A 195 g contactor hangs on a 35 mm rail, and this latch presses the rail into the hooks opposite. To remove the unit, someone pushes it down, which drives the latch up into the base.

Heights are from the edge of the seated rail, whose lip is 1 mm thick. The latch slides in a nylon guide 6.2 wide and 3.3 deep, open to the rail. The guide's front wall is level with the lip's front. At 6.2 the guide widens to 7.8, which gives a shoulder to hold the latch when there is no rail. It is pushed in from the rail side, once.

A spring, 3.1 outside and 1.9 inside, stands between the latch and a rim at 10.5. The rim is 3.8 wide, and the guide's grooves run on past it at both sides, 6.2 wide over all. The spring needs a seat at 1.2 with the rail in place, and gives 12 N there and 31 N at release. Without a rail the latch drops 0.5. It must stop before the rail, pushed up 2.0, is forced into the base.

The latch slides on nylon and has to snap into place, and acetal does both: low friction without grease, and legs that spring back. It is moulded in two halves, parted through the spring's pin.

A crossbar, 5.8 x 3 mm and 1.2 high, bears on the rail's edge. A ramped nose reaches 1.2 mm down behind the lip, with 0.2 mm to spare.

Two legs, 0.8 mm thick, rise in the guide. Their barbs stand out 0.6 mm and catch on the shoulder. On the way in, each leg bends 0.4 mm over 5.5 mm: 1.5 x 0.8 x 0.4 / 5.5² = 1.6 % strain, once.

Between the legs a pin, 1.6 mm across, guides the spring from inside. It is 7.3 mm long, so it meets the rim after 2.5 mm of travel, just as the rail reaches the base. The legs then stand 0.25 mm past the rim, in the grooves beside it. The pin is thus the stop, and the spring is never pressed solid: 7.3 mm is left for it, and eleven coils of its 0.6 mm wire, nine of them working, take 6.6 mm. Their rate is 81,500 x 0.6⁴ / (8 x 2.5³ x 9) = 9.4 N/mm, which turns 12 N into 31 N over the rail's 2 mm.

CAD program (CadQuery, mm):

```python
"""Rail latch. Presses the rail into the lower hooks; pushing the contactor down against it frees them."""

import cadquery as cq

FIT = 0.1
PEG_D = 1.8
RAIL_Z = 17.6
HOOK_Z = 16.4
RIM_Z = 27.9
LATCH_W = 5.8
LATCH_T = 3
LATCH_TRAVEL = 2.5
LATCH_SEAT = 18.1
GUIDE_Z = 23.6
LATCH_Z = 16.9

side = LATCH_W / 2
nose, seat, catch = HOOK_Z - RAIL_Z, LATCH_SEAT - LATCH_Z, GUIDE_Z + FIT / 2 - LATCH_Z

# Crossbar that bears on the rail's edge, and two barbed legs
half = [(side, 0), (side, catch), (side + 0.6, catch), (side + 0.6, catch + 0.5), (side, catch + 2),
        (side - 0.8, catch + 2), (side - 0.8, seat)]
latch = (
    cq.Workplane("XZ")
    .polyline(half + [(-x, z) for x, z in reversed(half)])
    .close()
    .extrude(LATCH_T / 2, both=True)
)

# Ramped nose behind the rail's lip
latch = latch.union(
    cq.Workplane("YZ")
    .polyline([(-0.4, 0), (-0.2, nose), (0.6, nose), (LATCH_T / 2, 0)])
    .close()
    .extrude(side, both=True)
)

# The pin guides the spring, and ends the travel as the rail meets the base
latch = latch.union(
    cq.Workplane("XY")
    .workplane(offset=seat)
    .circle(PEG_D / 2 - FIT)
    .extrude(RIM_Z - LATCH_SEAT - LATCH_TRAVEL)
)

result = latch
```
